- Connects a gearmotor's shaft to a plastic track wheel, which must come off for repair.
- Datum: the wheel's inner face, on the shaft's axis; positive is outward.
- Shaft: 3.98 mm, ending at +5, with a flat 1.5 mm from the axis between -14 and +5.
- Wheel: ABS, 12 mm thick; bore 7.92 mm for 2.6 mm from each face, 7.2 mm between; flat inner face, backed by a boss 24 mm across; 4.2 mm holes on an 8 mm radius. M4 x 16 screws come in from its outer face.
- Screw heads on the motor's plate reach to -13.8.
- Carries 0.25 N m in both directions, and 40 N across the shaft when a pupil leans on the robot.
- Indoor use; wheels are removed many times by technicians.
- 4,000 are needed each year.

A round piece with threads that will be used again and again: I turn it from C360 brass, which cuts cleanly and holds small threads better than aluminium.

The sleeve is 11 mm across and 6.5 mm long. An M3 thread through its 3.5 mm wall takes a set screw onto the shaft's flat. With the tip at 1.5 mm from the axis, a 4 mm screw ends flush with the sleeve.

The flange is 22 mm across, just inside the wheel's boss, and 4 mm thick. A 16 mm screw has exactly 4 mm left after the wheel, so the whole flange is thread. Two M4 screws on an 8 mm radius share the torque at 250/16 = 16 N each.

A 7.8 mm pilot, 2 mm long, centres the wheel in its bore with 0.06 mm of play a side, so the screws needn't. The back ends at -10.5, 3.3 mm clear of the plate's screw heads. Small 0.3 mm chamfers lead the shaft and the wheel on.

The part in OpenSCAD (millimetres):

```openscad
/* Hub. z = 0 is the sleeve's back end, 10.5 mm inward of the wheel's inner face; z points outward. */

$fn = 96;

GRID = 8;
M4 = 4;
M3 = 3;
HUB_D = 11;
HUB_L = 6.5;
FLANGE_D = 22;
FLANGE_T = 4;
PILOT_D = 7.8;
PILOT_L = 2;
HUB_SCREW_Z = 3.5;
BREAK = 0.3;  // lead-in chamfer of turned pieces
SHAFT_BORE = 4;
eps = 0.01;

flange_top = HUB_L + FLANGE_T;
pilot_top = flange_top + PILOT_L;

module turned_body() {
    rotate_extrude()
        polygon([
            [SHAFT_BORE / 2, BREAK],
            [SHAFT_BORE / 2 + BREAK, 0],
            [HUB_D / 2 - BREAK, 0],
            [HUB_D / 2, BREAK],
            [HUB_D / 2, HUB_L],
            [FLANGE_D / 2 - BREAK, HUB_L],
            [FLANGE_D / 2, HUB_L + BREAK],
            [FLANGE_D / 2, flange_top - BREAK],
            [FLANGE_D / 2 - BREAK, flange_top],
            [PILOT_D / 2, flange_top],
            [PILOT_D / 2, pilot_top - BREAK],
            [PILOT_D / 2 - BREAK, pilot_top],
            [SHAFT_BORE / 2 + BREAK, pilot_top],
            [SHAFT_BORE / 2, pilot_top - BREAK]
        ]);
}

difference() {
    turned_body();

    // flange screw holes
    for (x = [GRID, -GRID])
        translate([x, 0, HUB_L - eps])
            cylinder(d = M4, h = FLANGE_T + 2 * eps);

    // radial screw hole, from the bore out through the +y side
    translate([0, 0, HUB_SCREW_Z])
        rotate([-90, 0, 0])
            cylinder(d = M3, h = HUB_D);
}
```
